- The screw lid of a one-gallon insulated jug, taken off to add ice and to wash.
- Datum: the jug's axis, with z = 0 at the lid's lower edge when shut. The jug's top is at z = -6.
- Neck thread: right-hand, rounded, pitch 5 mm, 98.2 mm over its crests and 1.4 mm deep, ending at z = 18.1. Above it the neck is 95 mm across, up to z = 22.5.
- A moulded spout with a dish closes the inside. The dish's flange, 89.6 mm across, bears up against the lid at z = 25.9.
- The spout snaps into a 20.6 mm hole with its centre 21.4 mm off the axis, at z = 32.9, tilted outward by 13 degrees. It needs a flat seat.
- The handle's rivets leave a radius of 62 mm free.
- Loads: 10 N m by hand, with wet fingers.
- Rain and sun. 100,000 a year.

The dish keeps the drink away, so the lid only has to be light, rustproof and easy to form. It is drawn from 0.61 mm aluminium 3003 and left bare. The thread is rolled through the skirt, so its ridges also show outside. They run round with the turn, though, and give wet fingers no hold against slipping. With a plain rim the lid would miss the 10 N m by hand: at a radius of 50 mm that is 200 N along the skirt, which at a wet friction of about 0.3 takes some 330 N of squeeze from each side, more than most hands give. So the flared rim has 24 notches pressed across its curl, 8 mm wide and 1 mm deep, for the fingertips to push against. A notch's side rises 1 mm over 4 mm, or 14 degrees, which with the friction's 17 makes 31, so a fingertip can push along the rim with 0.6 of its press inward. At the rim's 53 mm the 10 N m is 190 N, which takes some 160 N of squeeze from each side. That is half of what a plain rim takes, but weaker hands can't give it across so wide a lid, and for them it still misses the 10 N m. The thread has 0.4 mm of play a side on the neck.

The top has a flat land at z = 26.5, whose underside takes the dish's flange. Inside it a dome rises 8.5 mm and stiffens the thin sheet. A flat seat, 30 mm across and tilted by 13 degrees, is pressed into the dome, and the hole is pierced square to it, so the spout's snap bears evenly all round.

The lower edge flares out and curls inward. That hides the cut edge from fingers and stiffens the rim. The notches are pressed in after the curling, over a mandrel that keeps the bore round, and take up 1 mm of the curl's 2 mm hollow. At its widest the lid has a radius of 53 mm, clear of the rivets.

CAD program (FreeCAD, mm):

```python
"""Lid."""

import FreeCAD as App
import Part
from FreeCAD import Vector
from math import acos, atan2, cos, degrees, radians, sin, sqrt, tan

sheet = 0.61  # stock thickness of every drawn piece
draw_radius = 1.5  # usual small corner of a drawn piece
skirt_r = 48.5
lid_h = 26.5
lid_corner = 4.5
dome_radius, dome_h, dome_fillet = 95, 8.5, 3
flare_r, flare_h, flare_radius = 50.3, 4.8, 1
curl_bore_r, curl_radius, curl_h = 49.8, 1.5, 2
notches, notch_r, notch_depth = 24, 10, 1  # a hold for wet fingertips, 8 mm wide at the rim
seat_r, seat_rise, seat_slope = 15, 0.3, 40
spout_tilt = 13
pitch, root_r, thread_depth = 5, 48.7, 1.4
crest_radius, crest_flat = 2.1, 0.05
thread_start, run_in, run_out_land = 3, 2, 0.2
lid_thread = (5.3, 21.5)
spout_hole_r = 10.3
origin, z_axis = Vector(0, 0, 0), Vector(0, 0, 1)
seat = (
    App.Placement(Vector(0, 0, lid_h + dome_h - dome_radius), App.Rotation())
    * App.Placement(origin, App.Rotation(Vector(0, 1, 0), -spout_tilt))
    * App.Placement(Vector(0, 0, dome_radius + seat_rise), App.Rotation())
)


def around(centre, radius, angle):
    """The point at an angle on a circle."""
    return Vector(centre[0] + radius * cos(radians(angle)), 0, centre[1] + radius * sin(radians(angle)))


def point(x, z):
    return [Vector(x, 0, z)]


def arc(centre, radius, start, end):
    return [around(centre, radius, angle) for angle in (start, (start + end) / 2, end)]


def outline(*steps):
    """The closed wire through points and arcs in the XZ plane, with lines between them."""
    edges = []
    last = steps[-1][-1]
    for step in steps:
        if last.distanceToPoint(step[0]) > 1e-6:
            edges.append(Part.LineSegment(last, step[0]).toShape())
        if len(step) == 3:
            edges.append(Part.Arc(*step).toShape())
        last = step[-1]
    return Part.Wire(edges)


def turned(wire):
    """The solid that a closed wire sweeps round Z."""
    return Part.Face(wire).revolve(origin, z_axis, 360)


def drawn_rim(t=sheet):
    """The flared and curled wall round Z, drawn down its outside face and back up its inside, with notches pressed into the curl."""
    flare = (flare_r + flare_radius, flare_h + flare_radius * tan(radians(45 / 2)))
    curl = (flare_r + flare_h - curl_radius * tan(radians(135 / 2)), curl_radius)
    bore = (curl_bore_r + curl_radius, curl_radius)
    flare_in, curl_in = flare_radius + t, curl_radius - t
    rim = turned(outline(
        point(flare_r, lid_thread[0]),
        arc(flare, flare_radius, 180, 225),
        arc(curl, curl_radius, 45, -90),
        arc(bore, curl_radius, 270, 180),
        point(curl_bore_r, curl_h),
        point(curl_bore_r + t, curl_h),
        arc(bore, curl_in, 180, 270),
        arc(curl, curl_in, -90, 45),
        arc(flare, flare_in, 225, 180),
        point(flare_r - t, lid_thread[0]),
    ))
    rim = rim.rotated(origin, z_axis, 180 / notches)  # puts the seam in a notch

    # a notch's wall keeps the sheet's thickness; it fills the curl's hollow out to the middle of the sheet round it
    middle = curl_radius - t / 2
    hollow = turned(outline(
        [around(flare, flare_radius + t / 2, 225)],
        arc(curl, middle, 45, -90),
        [around(bore, middle, 270)],
    ))
    notch_y = curl[0] + curl_radius - notch_depth + notch_r
    notch = Part.makeCylinder(notch_r, flare_h, Vector(0, notch_y, 0))
    wall = Part.makeCylinder(notch_r + t, flare_h, Vector(0, notch_y, 0)).common(hollow)
    for k in range(notches):
        turn = (origin, z_axis, 360 * (k + 0.5) / notches)
        rim = rim.fuse(wall.rotated(*turn)).cut(notch.rotated(*turn))
    return rim


def thread_form(inset, bottom, top, end_r, land):
    """The solid within a thread that lies inset under the lid's outside; it flares below, and runs out above to a land of end_r."""
    depth = thread_depth + crest_flat
    radii = (pitch ** 2 / 4 + depth ** 2) / (2 * depth)
    flank = degrees(acos(1 - depth / radii))
    r, root_radius, crest_arc = root_r - inset, radii - crest_radius + inset, flank - 5
    crest_r = r + thread_depth

    root = (r + root_radius, 0)
    upper = (root[0] - radii + depth, pitch / 2)
    lower = (upper[0], -pitch / 2)
    crest = crest_radius - inset
    upper_end = around(upper, crest, crest_arc - flank)
    lower_end = around(lower, crest, flank - crest_arc)
    profile = outline(
        arc(upper, crest, crest_arc - flank, -flank),
        arc(root, root_radius, 180 - flank, 180 + flank),
        arc(lower, crest, flank, flank - crest_arc),
        [lower_end + Vector(1, 0, 0)],
        [upper_end + Vector(1, 0, 0)],
    )
    helix = Part.Wire(Part.makeHelix(pitch, pitch, r))
    groove = helix.makePipeShell([profile], True, True)

    start = bottom + 0.1  # within the flare
    form = turned(Part.makePolygon([
        Vector(0, y, z) for y, z in (
            (0, start), (crest_r, start), (crest_r, top - land - crest_r + end_r),
            (end_r, top - land), (end_r, top), (0, top), (0, start),
        )
    ]))
    for z in range(thread_start - pitch, int(top) + pitch, pitch):
        form = form.cut(groove.translated(Vector(0, 0, z)))
    flare = turned(Part.makePolygon([
        Vector(0, y, z) for y, z in (
            (0, bottom), (flare_r - inset, bottom),
            (skirt_r - inset, bottom + run_in), (0, bottom + run_in), (0, bottom),
        )
    ]))
    return form.fuse(flare)


def rolled_thread(inset, bottom, top, end_r):
    outside = thread_form(inset, bottom, top, end_r, run_out_land)
    inside = thread_form(inset + sheet, bottom, top, end_r - sheet, run_out_land + sheet * tan(radians(45 / 2)))
    return outside.cut(inside)


def lid_form(inset, bottom):
    """The solid within the drawn lid: dome with the spout's flat seat, land for the dish's flange, and skirt."""
    slope = radians(seat_slope)
    radius = dome_radius - inset
    centre = (0, -seat_rise - dome_radius)
    shoulder = (seat_r - draw_radius * tan(slope / 2), -draw_radius)

    # the slope runs from the flat down to the dome, and a hollow corner round valley joins them
    x, y = seat_r + draw_radius * sin(slope), draw_radius * cos(slope) - centre[1]
    along = x * cos(slope) - y * sin(slope)
    length = -along - sqrt(along ** 2 - x ** 2 - y ** 2 + (dome_radius + draw_radius) ** 2)
    valley = (x + length * cos(slope), centre[1] + y - length * sin(slope))
    dome_angle = degrees(atan2(valley[1] - centre[1], valley[0]))

    dome = turned(outline(
        point(0, -inset),
        arc(shoulder, draw_radius - inset, 90, 90 - seat_slope),
        arc(valley, draw_radius + inset, 270 - seat_slope, 180 + dome_angle),
        arc(centre, radius, dome_angle, 0),
        point(*centre),
    ))
    dome.Placement = seat * App.Placement(origin, App.Rotation(z_axis, 180))
    land_z = lid_h - inset
    dome = dome.common(
        Part.makeBox(4 * skirt_r, 4 * skirt_r, 2 * lid_h, Vector(-2 * skirt_r, -2 * skirt_r, land_z))
    )

    skirt = Part.makeCylinder(skirt_r - inset, land_z - bottom, Vector(0, 0, bottom))
    corner = [e for e in skirt.Edges if abs(e.CenterOfMass.z - land_z) < 1e-3]
    skirt = skirt.makeFillet(lid_corner - inset, corner)

    form = skirt.fuse(dome).Solids[0]
    land = [
        f for f in form.Faces
        if isinstance(f.Surface, Part.Plane) and abs(f.CenterOfMass.z - land_z) < 1e-3
    ][0]
    foot = [e for e in land.Edges if e.Curve.Radius < skirt_r - lid_corner - 0.1]
    return form.makeFillet(dome_fillet + inset, foot)


def lid_cup(bottom):
    return lid_form(0, bottom).cut(lid_form(sheet, bottom))


spout_hole = Part.makeCylinder(spout_hole_r, 3 * sheet, Vector(0, 0, -2 * sheet))
spout_hole.Placement = seat

lid = (
    lid_cup(lid_thread[1])
    .cut(spout_hole)
    .fuse(rolled_thread(0, *lid_thread, skirt_r))
    .fuse(drawn_rim())
)

result = lid
Part.show(result)
```
